- A long, thin spring lifts a hollow tow pin. This part seats the spring's lower end and keeps it from buckling where the pin doesn't surround it.
- Datum: the top of an 8 mm steel shelf, on the pin's axis; z up. The shelf has a 6.6 mm hole for an M6 x 20 screw from below.
- Spring: 18.5 mm outside, 2.2 mm wire, 215 mm free; 123 N with the pin up, 196 N with it down.
- The pin's bore is 20 mm. Raised, it is open at z = 51 and closed at z = 142. Lowered, both ends are 45 mm lower.
- The spring strokes at every coupling, so it mustn't catch on an edge.
- Needed: 300 a year. Dry indoor use.

With a free length 13 times its mean diameter, this spring buckles wherever nothing guides it. The pin's bore guides the upper part from outside, so the rod guides the lower part from inside, and the two must overlap at both ends of the stroke.

I make the rod 88 mm long. With the pin up, it reaches 37 mm into the bore; with the pin down, its tip is still 9 mm short of the bore's end.

The shank is 13 mm across, 0.55 mm clear of the coils all round, and its tip tapers over 3 mm so that the wire slides on. Coils that lean on it reach a radius of 9.8 mm, 0.2 mm inside the edge of the pin's bore. On a 12 mm shank they would stand 1.05 mm aside and reach 10.3 mm, 0.3 mm past that edge, which could catch them on its way down. The rod's screw has 0.3 mm of play in the shelf's hole, though, and the spring has its own tolerance, so the 0.2 mm can be used up. I therefore ask the pin's designer for a 1 mm chamfer at the bore's mouth, which leads in coils out to a radius of 11 mm; the rod relies on it. A foot of 19 x 3 mm seats the whole coil; the lowered pin stops 3 mm above it.

The load is small, so free-cutting steel will do, turned and zinc plated. An M6 thread 15 mm deep takes the 12 mm of screw that pass the shelf.

CAD program (FreeCAD, mm):

```python
"""Spring rod."""

import FreeCAD as App
import Part
from FreeCAD import Vector

SPRING_ROD = (13, 88, 19, 3)  # on a thinner shank, the coils could lean out past the edge of the pin's bore
ROD_THREAD = 15
UP = Vector(0, 0, 1)
PITCH = {3: 0.5, 4: 0.7, 5: 0.8, 6: 1, 8: 1.25, 10: 1.5, 12: 1.75, 16: 2}


def holes(body, d, starts, way, depth):
    for p in starts:
        body = body.cut(Part.makeCylinder(d / 2, depth, p, way))
    return body


def tapped(body, m, starts, way, depth):
    """Blind threads, drilled three pitches deeper."""
    body = holes(body, m, starts, way, depth)
    return holes(body, round(m - PITCH[m] + 0.01, 1), starts, way, depth + 3 * PITCH[m])


def turned(profile):
    """A body about z through corners (radius, z)."""
    points = [Vector(r, 0, z) for r, z in profile]
    face = Part.Face(Part.makePolygon(points + points[:1]))
    return face.revolve(Vector(0, 0, 0), UP, 360)


ROD_PROFILE = [(SPRING_ROD[0] / 2 - 2, SPRING_ROD[1]), (SPRING_ROD[0] / 2, SPRING_ROD[1] - 3), (SPRING_ROD[0] / 2, SPRING_ROD[3]), (SPRING_ROD[2] / 2, SPRING_ROD[3]), (SPRING_ROD[2] / 2, 0)]

rod = turned([(0, SPRING_ROD[1]), *ROD_PROFILE, (0, 0)])
rod = tapped(rod, 6, [Vector(0, 0, 0)], UP, ROD_THREAD)

result = rod
Part.show(result)
```
